A spraying drone's frame ends, at nose and tail, in a flat box made of two sheet plates 48 mm apart, and this part closes each end of that box. Measured from the centre of its inner face, each plate is held by M4 screws 40 mm to either side and 4 mm toward the outer face; bent side sheets bolt to the inner face with M4 screws at ±73 mm across and ±18 mm up, and bend away toward the drone's arms 84 mm out. A plastic cover is screwed to the outer face at mid-height with M4 screws, at ±65 mm on the nose and at 0 and ±65 mm on the tail. Each side sheet can bring about 2 kN of vertical shear at full thrust. It works among spray and dust, and 800 are needed a year.

The part must join four sheets and carry shear between them, so it is a bar milled from 6061-T6 plate, 160 x 48 x 8 mm, and anodised. Eight millimetres leaves 2 mm of metal on either side of an M4 thread tapped into the edge.

Two pockets, 50 x 32 mm, take out weight. They leave 8 mm chords at top and bottom, which give the plates' screws two diameters of thread. The pockets keep a 1.5 mm floor, because open windows would leave the chords to bend under the shear. Where the plates' screws enter beside a pocket, the section is 48 × 8 − 32 × 6.5 − 2 × 8 × 4 = 112 mm², so 2 kN gives a mean of 18 MPa. The floor takes most of it, though: over the 40 mm between the chords' middles that is 2000 / (40 × 1.5) = 33 MPa, still far below the 140 MPa or so at which 6061-T6 yields in shear.

A 15 mm post between the pockets holds the tail cover's middle screw. The nose doesn't use that thread, but having it lets one part serve both ends. The pocket corners have a 6 mm radius for the cutter, and the edge holes are tapped in a jig.

The part in CadQuery (millimetres):

```python
"""End member, drawn lying flat: its inner face is on z = 0, x runs across the drone and y points up."""

import cadquery as cq

FRAME_H = 48
SCREW_D = 4

CANOPY_END_SCREWS = {"front": (65, -65), "rear": (65, 0, -65)}
CROSS_T = 8
CROSS_WINDOW_H = 32
POCKET_FLOOR = 1.5  # the pockets keep a floor that carries shear and shuts out spills
END_HALF, END_TAPS_Y = 80, (40, -40)
ROOT_SCREW_Y = 18
END_SCREW_Y = 73


plate = (
    cq.Workplane("XY")
    .rect(2 * END_HALF, FRAME_H)
    .extrude(-CROSS_T)
    .edges("|Z")
    .fillet(2)
)

pockets = (
    cq.Workplane("XY")
    .pushPoints([(32.5, 0), (-32.5, 0)])
    .rect(50, CROSS_WINDOW_H)
    .extrude(POCKET_FLOOR - CROSS_T)
    .edges("|Z")
    .fillet(6)
)

# Each edge hole runs through the chord into its pocket
member_edge_holes = (
    cq.Workplane("XZ", origin=(0, 0, -CROSS_T / 2))
    .pushPoints([(x, 0) for x in END_TAPS_Y])
    .circle(SCREW_D / 2)
    .extrude(FRAME_H / 2, both=True)
)

result = (
    plate
    .cut(pockets)
    .cut(member_edge_holes)
    .pushPoints([(x, 0) for x in CANOPY_END_SCREWS["rear"]])
    .hole(SCREW_D)
    .rarray(2 * END_SCREW_Y, 2 * ROOT_SCREW_Y, 2, 2)
    .hole(SCREW_D)
)
```
